This shell holds a robot joint's motor and centres its gear. Distances run forward from its rear face.

- Rear cover: 41 mm spigot, 2.5 deep; six M3 screws on a 47 mm circle from 30°, engaging 10 mm, and two M2 at 0° and 180°, engaging 4.
- Stator: 41 mm across, from 5.5 to 13.5, bonded in. Its front winding, 38.4 mm outside, reaches 16.
- Ball bearing: 24 x 5, from 14.8, put in from the rear.
- Lip seal: 24 x 3, from 20.6, put in from the front.
- Gear ring: 50 mm across, from 24.4 to 30.4, with a 37.5 x 1 O-ring behind it. Six M3 screws on a 44 mm circle, from 0°, engage 6.5 mm.
- Gear case: its 49.9 mm neck enters the skirt, up to the gear ring at 30.4. A 53 mm ring round the neck begins at 32.35.

The ring must run true to the bearing within 0.02 mm. Peak torque 28 Nm; the motor sheds about 10 W to room air. The shell lies partly in a 54 mm saddle. 400 a year.

The part has to lead heat out and keep several bores on one axis. I turn it from 6061-T6 and anodise it black. The bores for the rear cover, the bearing and the gear ring are masked, since the film would narrow them by about 0.01 mm, which is all that their fits have. The gear ring's 50 mm skirt and the bearing's seat are bored in one chucking, which sets their run-out. The seat opens to the rear, so a back-boring bar cuts it from the front, through the partition's 21 mm hole.

The outside is 53 mm, so the wall round the stator is 6 mm and takes the M3 threads. The stator stops against a 0.8 mm shoulder. Beyond it a groove clears the winding, and the bearing's seat reaches 1.7 mm back into that groove as a thin boss, which shortens the joint. A 0.8 mm partition separates bearing and seal.

Eleven grooves, 0.9 mm wide and 0.6 deep, add 40% to the surface but hardly any cooling, since room air stands still in them. Two of them lie over the skirt, whose wall drops there from 1.5 to 0.9 mm. The skirt runs on to 32.3 mm, past the gear ring. At 40 K above the room the shell itself sheds about 3 W; the rest of the 10 W has to pass through its joints into the neighbouring parts.

The model, in build123d:

```python
"""Motor housing 53. Its front wall has the ball bearing on the motor's side and a lip seal on the gear's; the skirt centres the circular spline, which is the gear ring. The rear face lies at z = 21.2, and +z runs forward."""

import math
from types import SimpleNamespace as Sizes
from build123d import *

SPEED = 180
RATIO = 100
EFFICIENCY = 0.8
PILOT = 1  # depth of the recess that centres a servo's rear or its output flange
TIGHT = 0.01
SEAM = 0.5  # running gap in front of each servo
LEAD = 0.3  # lead-in chamfer
DRAW = 0.02  # the thrust disc springs so far on the roller bearing's inner ring, until its screws seat it on the flange
INNER_SHIM = 0.2  # between that ring and the flange's shoulder; it is chosen to the measured stack, and so sets the draw
METRIC = {m: Sizes(pitch=p, clear=c, coarse=w, sink=s, head=h, key=k) for m, p, c, w, s, h, k in (
    (2, 0.4, 2.4, 2.6, 4.2, 3.8, 1.5), (3, 0.5, 3.4, 3.6, 6, 5.5, 2.5), (4, 0.7, 4.5, 4.8, 7.5, 7, 3), (5, 0.8, 5.5, 5.8, 10, 8.5, 4), (6, 1, 6.6, 7, 11, 10, 5))}
HEAD_ROOM = 0.3  # a sunk head lies this far under the face


def spaced(count, first=0):
    return [first + k * 360 / count for k in range(count)]


PAIRED = [a + b for a in spaced(4) for b in (30, 60)]  # eight holes that leave the way free for a bracket's wall


def bolts(m, length, r, angles, grip=None):
    """A circle of socket screws; grip is the length of thread that they engage."""
    return Sizes(m=m, length=length, r=r, angles=angles, grip=grip)


FIN_PITCH, FIN_GAP, FIN_DEPTH = 2, 0.9, 0.6  # cooling grooves round each motor
FLOOR, SPIGOT = 4, 2.5  # floor of the rear housing, and how far it enters the motor housing
BALL_WIDTH = 5
BALL_WALL = 1.7
ROTOR_STOP, PARTITION = 0.8, 0.8  # collar on the shaft; wall between the front ball bearing and the input seal
SEAL_WIDTH = 3
CORD = 1
CORD_SEAT = 0.8
DISC_STEP, PIN_SUNK, PIN_ROOM = 2, 0.1, 0.6  # the thrust disc enters the roller bearing so far; room behind and before the flexspline's pins
NUT_THREAD = 4
BRAKE_WIDTH = 9
HEAD_BOARD = 1
BOARD = 1.6
HEAD_POST = 6
BOARD_POST = 4
HUB_PILOT = 4.75
SHAFT_END = 1.3
TUBE_END = -8
POSTS = spaced(3)
KEEPERS = spaced(2)
KEEPER_LENGTH, KEEPER_WALL = 8, 4
TUBE_STOP = 1


def connector(name, amps, ways, pitch, long, wide, high, mated, rows=2):
    """A plug and socket: amperes a pin, pins a row, the socket's body, and the height with the plug in."""
    return Sizes(name=name, amps=amps, ways=ways, rows=rows, pitch=pitch, long=long, wide=wide, high=high, mated=mated, wall=min(0.6, wide / 5), floor=min(1.5, high / 3.5))


BIG = Sizes(name="large", shaft=17, ball=26, bearing="6803", hub=20, tube=13, journal=12, steady=18, steady_name="6701", head=60, post=25, code=42, track=14.5, board=66,
            lead_hole=8.5, lead_d=1.7, notch=13, notch_r=28.5, bus_r=23, motor_r=19, legs=POSTS,
            bus=connector("Micro-Fit 3.0", 8.5, 6, 3, 21.7, 7.4, 9.9, 17.6), motor=connector("Micro-Fit 3.0", 8.5, 5, 3, 18.7, 7.4, 9.9, 17.6))
LITTLE = Sizes(name="small", shaft=15, ball=24, bearing="6802", hub=18, tube=11, journal=10, steady=15, steady_name="6700", head=39, post=17, code=29, track=9, board=40.5,
               lead_hole=5.6, lead_d=1.1, notch=8, notch_r=15.5, bus_r=14.5, motor_r=10, legs=POSTS[1:],  # no leg of the anchor where the harness comes in
               bus=connector("JST PHD", 3, 6, 2, 13.9, 5, 6.5, 8.8), motor=connector("JST PHD", 3, 5, 2, 11.9, 5, 6.5, 8.8))


def servo(**sizes):
    """A servo's sizes, with the levels along its axis worked out: z = 0 at the wall behind it, z = length at the bracket that it turns."""
    s = Sizes(**sizes)
    s.r = s.od / 2
    s.split = s.floor - SPIGOT
    s.stack0 = s.floor + s.motor.head + 0.5
    s.stack1 = s.stack0 + s.motor.stack
    s.shield = s.stack1 + s.motor.head + 0.5
    s.ball1 = s.stack1 + ROTOR_STOP + 0.5
    s.seal0 = s.ball1 + BALL_WIDTH + PARTITION
    s.spline0 = s.seal0 + SEAL_WIDTH + CORD_SEAT
    s.spline1 = s.spline0 + s.gear.width
    s.boss = s.spline1 + s.gear.cup
    s.roller1 = s.roller0 + s.roller.width
    s.cap0 = s.roller1 - s.pocket
    s.front, s.face = s.length - SEAM, s.length + PILOT
    s.ball0 = s.floor + 2 - BALL_WIDTH
    s.flange0, s.shoulder = s.roller0 + DISC_STEP + DRAW, s.roller1 + INNER_SHIM
    s.heel = min(s.roller.pitch - 1, s.flange - 2)  # the inner shim's outside: it bears on the inner ring alone
    s.brake_notch = s.lead - s.kit.lead_d - 0.6
    s.brake0 = s.floor - FLOOR - BRAKE_WIDTH
    s.head0 = s.brake0 - HEAD_POST - HEAD_BOARD
    s.board0 = s.head0 - BOARD_POST - BOARD
    s.shaft0, s.shaft1 = s.brake0 + SHAFT_END, s.spline1 + NUT_THREAD - 0.5
    s.journal0, s.journal1 = s.brake0 + HUB_PILOT, s.spline1 - 1
    s.tube0, s.tube1 = s.brake0 + TUBE_END, s.face - TUBE_STOP
    s.gear_seat = s.spline0 - s.gear_bolts.grip + s.gear_bolts.length
    s.rear_seat = s.rear_bolts.m + HEAD_ROOM - s.wall
    s.rear_bolts.grip = s.rear_seat + s.rear_bolts.length - s.split
    s.boss_wall = round(0.084 * s.gear.pd, 1)
    s.cup_seat = s.boss - s.boss_wall - s.washer
    s.cup_bolts.grip = s.cup_seat + s.cup_bolts.length - s.roller0 - DISC_STEP
    s.pin0 = s.boss - s.boss_wall + PIN_SUNK
    s.pin_hole = s.pin0 + s.pins.length + PIN_ROOM - s.flange0
    s.out_seat = s.face - s.out_bolts.grip + s.out_bolts.length
    s.rated = min(round(s.motor.nm * RATIO * EFFICIENCY), s.gear.mean)
    s.peak = min(round(s.motor.peak * RATIO * EFFICIENCY), s.gear.peak)
    per_amp = s.motor.nm / (math.sqrt(2) * s.motor.amps)  # N m for an ampere of a phase's crest
    s.crest = round(s.peak / (RATIO * EFFICIENCY) / per_amp, 1)  # amperes at the axis's peak torque
    s.emf = round(math.sqrt(3) * per_amp / 1.5 * math.radians(SPEED * RATIO), 1)  # crest volts between two leads at top speed
    return s


LARGE = servo(
    od=88, length=108, wall=10, foot=56.5, fins=(24.5, 19), band=(68, 72.5),
    kit=BIG, floor=11.7, room=72, lead=30, roller0=90.5, pocket=2.5, gap=0.05, shim=0.2, flange=57, seal=(64, 3.5), oring=67, washer=2, dowel=3, dowel_at=90, window=28, opening=72, passage=22,
    motor=Sizes(od=75, air=50, bore=38, stack=30, head=3.5, coil=68.5, slots=18, poles=20, nm=1.35, peak=3.9, amps=9, ohms=0.18, grams=(410, 90, 155)),
    brake=Sizes(od=69, nm=1.7, grams=(220, 20)),
    gear=Sizes(size=25, od=85, width=10, cup=21.8, pd=63.5, boss=40, bore=20, nm=67, mean=108, peak=157, grams=(210, 84, 126)),
    roller=Sizes(bore=40, od=65, width=10, pitch=52, d=3.8, kn=10.6, kind="split outer ring", grams=(92.7, 67.3)),
    gear_bolts=bolts(4, 50, 37.5, spaced(12), 6.4), cup_bolts=bolts(4, 16, 15, spaced(8)), pins=Sizes(d=4, length=16, r=15, angles=spaced(4, 22.5)),
    rear_bolts=bolts(4, 25, 40.5, PAIRED), out_bolts=bolts(5, 10, 24, PAIRED, 5))
MEDIUM = servo(
    od=63, length=86, wall=8, foot=37.5, fins=(28.5, 12), band=(55.5, 59),
    kit=LITTLE, floor=13.7, room=51, lead=22, roller0=72, pocket=1.5, gap=0.2, shim=0, flange=40, seal=(46, 3), oring=47, washer=1.5, dowel=2.5, dowel_at=90, window=26, opening=49, passage=20,
    motor=Sizes(od=51, air=33, bore=25, stack=15, head=2.5, coil=47.5, slots=12, poles=14, nm=0.5, peak=1.3, amps=4.2, ohms=0.9, grams=(145, 35, 41)),
    brake=Sizes(od=49, nm=0.55, grams=(105, 10)),
    gear=Sizes(size=17, od=60, width=6.5, cup=21.4, pd=43.2, boss=27.2, bore=11, nm=24, mean=39, peak=54, grams=(75, 30, 45)),
    roller=Sizes(bore=32, od=60, width=8, pitch=42.5, d=4, kn=7.5, kind="drilled outer ring", grams=(72, 44)),  # it bears a tilt of 159 N m
    gear_bolts=bolts(3, 45, 27, spaced(12), 5.5), cup_bolts=bolts(3, 12, 9.5, spaced(6)), pins=Sizes(d=3, length=12, r=10.5, angles=spaced(3, 30)),
    rear_bolts=bolts(3, 25, 28.5, [side * a for side in (1, -1) for a in (40, 70, 110, 150)]), out_bolts=bolts(4, 8, 16, spaced(6, 30), 4))
SMALL = servo(
    od=53, length=82.5, wall=7, foot=34.5, fins=(28.5, 11), band=(53.5, 57),
    kit=LITTLE, floor=23.7, room=41.5, lead=17, roller0=71.5, pocket=1.5, gap=0.05, shim=0.2, flange=32, seal=(36, 2.5), oring=37.5, washer=1.5, dowel=2.5, dowel_at=120, window=16, opening=39,
    motor=Sizes(od=41, air=27, bore=20, stack=8, head=2.5, coil=38.4, slots=12, poles=14, nm=0.2, peak=0.5, amps=2.7, ohms=0.92, grams=(51, 21, 16)),
    brake=Sizes(od=39, nm=0.25, grams=(62, 6)),
    gear=Sizes(size=14, od=50, width=6, cup=18.5, pd=35.6, boss=23, bore=11, nm=7.8, mean=11, peak=28, grams=(45, 18, 27)),
    roller=Sizes(bore=25, od=36, width=5, pitch=30.5, d=2, kn=2.4, kind="super slim", grams=(11, 9)),
    gear_bolts=bolts(3, 40, 22, spaced(6), 6.5), cup_bolts=bolts(3, 12, 8.5, spaced(6)), pins=Sizes(d=2.5, length=10, r=9, angles=spaced(3, 30)),
    rear_bolts=bolts(3, 35, 23.5, spaced(6, 30)), out_bolts=bolts(3, 8, 13.2, PAIRED, 4))
LARGE.foot_bolts, MEDIUM.foot_bolts, SMALL.foot_bolts = LARGE.out_bolts, bolts(4, 12, 22, PAIRED, 6.8), SMALL.out_bolts
LARGE.hollow, MEDIUM.hollow, HOLLOW_ROOT = 62, 44, 4  # under its cap an output bracket's cheeks are solid, up to a hollow round the screws with a fillet at its floor
DOWN = (Align.CENTER, Align.CENTER, Align.MAX)


def half_section(*corners):
    """A half section in XZ. A corner is (r, z), (r, z, chamfer) or (r, z, -fillet radius)."""
    with BuildSketch(Plane.XZ) as sketch:
        with BuildLine():
            Polyline(*[c[:2] for c in corners], close=True)
        make_face()
        for r, z, size in (c for c in corners if len(c) > 2):
            corner = sketch.vertices().sort_by_distance((r, z, 0))[0]
            chamfer(corner, size) if size > 0 else fillet(corner, -size)
    return sketch.sketch


def polar(r, angle, z=0):
    return Vector(r * math.cos(math.radians(angle)), r * math.sin(math.radians(angle)), z)


def facing(r, angles, z, way=1):
    """Places on a circle, on a face that looks along +z (way 1) or -z (way -1)."""
    return [Pos(polar(r, a, z)) * Rot(0 if way > 0 else 180, 0, 0) for a in angles]


def drilled(d, depth):
    Cylinder(d / 2, depth, align=DOWN, mode=Mode.SUBTRACT)


def tap_depths(m, grip):
    """Depth of the full thread and of the core hole, for a screw that engages grip."""
    thread = round(grip + 1.5 * METRIC[m].pitch + 0.05, 1)
    return thread, round(thread + 1.5 * METRIC[m].pitch + 0.05, 1)


def tapped(m, grip):
    thread, core = tap_depths(m, grip)
    drilled(m, thread)
    drilled(m - METRIC[m].pitch, core)


def fin_grooves(s):
    return [s.fins[0] + n * FIN_PITCH for n in range(s.fins[1])]


def coil_room(s):
    """Inner and outer radius of the groove in which the front winding head lies, round the ball bearing's boss."""
    return s.kit.ball / 2 + BALL_WALL, s.motor.coil / 2 + 0.5


s = SMALL

k, seat, lip, relief, (boss, coil) = s.kit, s.ball1 + BALL_WIDTH, s.kit.ball / 2 - 1.5, s.oring / 2 + CORD, coil_room(s)
fins = [c for z in fin_grooves(s) for c in ((s.r, z), (s.r - FIN_DEPTH, z), (s.r - FIN_DEPTH, z + FIN_GAP), (s.r, z + FIN_GAP))]
with BuildPart() as part:
    revolve(half_section(
        (s.motor.od / 2, s.split, LEAD), (s.r, s.split), *fins, (s.r, s.band[0]), (s.gear.od / 2, s.band[0], LEAD), (s.gear.od / 2, s.spline0),
        (relief, s.spline0), (relief, s.spline0 - CORD_SEAT), (k.ball / 2, s.spline0 - CORD_SEAT, LEAD), (k.ball / 2, s.seal0), (lip, s.seal0), (lip, seat), ((k.ball - TIGHT) / 2, seat),
        ((k.ball - TIGHT) / 2, s.ball1, LEAD), (boss, s.ball1), (boss, s.shield), (coil, s.shield), (coil, s.stack1), (s.motor.od / 2, s.stack1)), axis=Axis.Z)
    with Locations(*facing(s.gear_bolts.r, s.gear_bolts.angles, s.spline0)):
        tapped(s.gear_bolts.m, s.gear_bolts.grip)
    with Locations(*facing(s.rear_bolts.r, s.rear_bolts.angles, s.split, -1)):
        tapped(s.rear_bolts.m, s.rear_bolts.grip)
    with Locations(*facing(s.rear_bolts.r, KEEPERS, s.split, -1)):
        tapped(2, KEEPER_LENGTH - KEEPER_WALL)

result = part.part
```
